A spring cylinder pulls on a robot's lower arm through a bearing that sits on a 40 mm pin between two cast lugs, and this part supports the pin's far end in one of them. Taking the lug's side away from the bearing as zero, the lug is 26 mm thick with a 50 mm H7 bore and a 68 mm spot face, the bearing's inner ring begins at 46 mm, and the pin's end reaches back to 20 mm; an M12 screw through the pin ends at 2 mm and must clamp pin, ring and this part together. It carries half of 45 kN across its axis, swinging back and forth with every bag; 600 a year.

The ring has to be clamped without bending the lugs together, whatever the cast gap between them. So this part reaches through its lug to the ring, and the screw closes the force within pin, ring and sleeve.

It is turned from 42CrMo4 bar, ground and blackened. The outside is 50.03 mm, for a press fit that mustn't work loose as the load swings. As drawn it may: an H7 bore can be 50.025 mm wide, which leaves 0.005 mm of press, or some 6 MPa against the load's 18. So each sleeve must be ground 0.03 mm over the measured bore of its own lug, which gives over 30 MPa. Half of 45 kN on 50 × 25 mm of bore makes 18 MPa, which cast iron bears easily.

The nose is 46 mm long and ends on the ring. Its 40 mm bore takes the pin and stops at 18 mm, 2 mm beyond the pin's end, so the pin never bottoms before the ring is tight. The M12 thread runs through the closed end, and 16 mm of it are engaged. A flange of 56 × 6 mm sets the depth when the sleeve is pressed in, and keeps the screw from drawing it through.

The part in CadQuery (millimetres):

```python
"""Eye sleeve."""

import cadquery as cq

LEAD = 1  # lead-in chamfers
TIGHT = 0.03  # on the sleeve's diameter, for its press fit in the lug
BALANCER_Y = -200
EYE_BEARING = (40, 80, 28)  # BS2-2208-2RS
LUG_INNER = -140
LUG_BORE = 50
SLEEVE_FLANGE, SLEEVE_FLOOR = (56, 6), 18
PIN_BOLT = 12

SLEEVE_LONG = LUG_INNER - BALANCER_Y - EYE_BEARING[2] / 2

# From the inner lug's side away from the bearing, the brief's zero. The nose points to -Z, so the brief's depths are negative here.
flange = (
    cq.Workplane("XY")
    .circle(SLEEVE_FLANGE[0] / 2)
    .extrude(SLEEVE_FLANGE[1])
    .faces(">Z")
    .edges()
    .chamfer(LEAD)
)

nose = (
    cq.Workplane("XY")
    .circle((LUG_BORE + TIGHT) / 2)
    .extrude(-SLEEVE_LONG)
    .faces("<Z")
    .edges()
    .chamfer(1.5)
)

result = (
    nose.union(flange)
    .faces("<Z")
    .workplane()
    .hole(EYE_BEARING[0], SLEEVE_LONG - SLEEVE_FLOOR)
    .faces("<Z")
    .edges(cq.selectors.RadiusNthSelector(0))
    .chamfer(0.5)
    .faces(">Z")
    .workplane()
    .hole(PIN_BOLT)
)
```
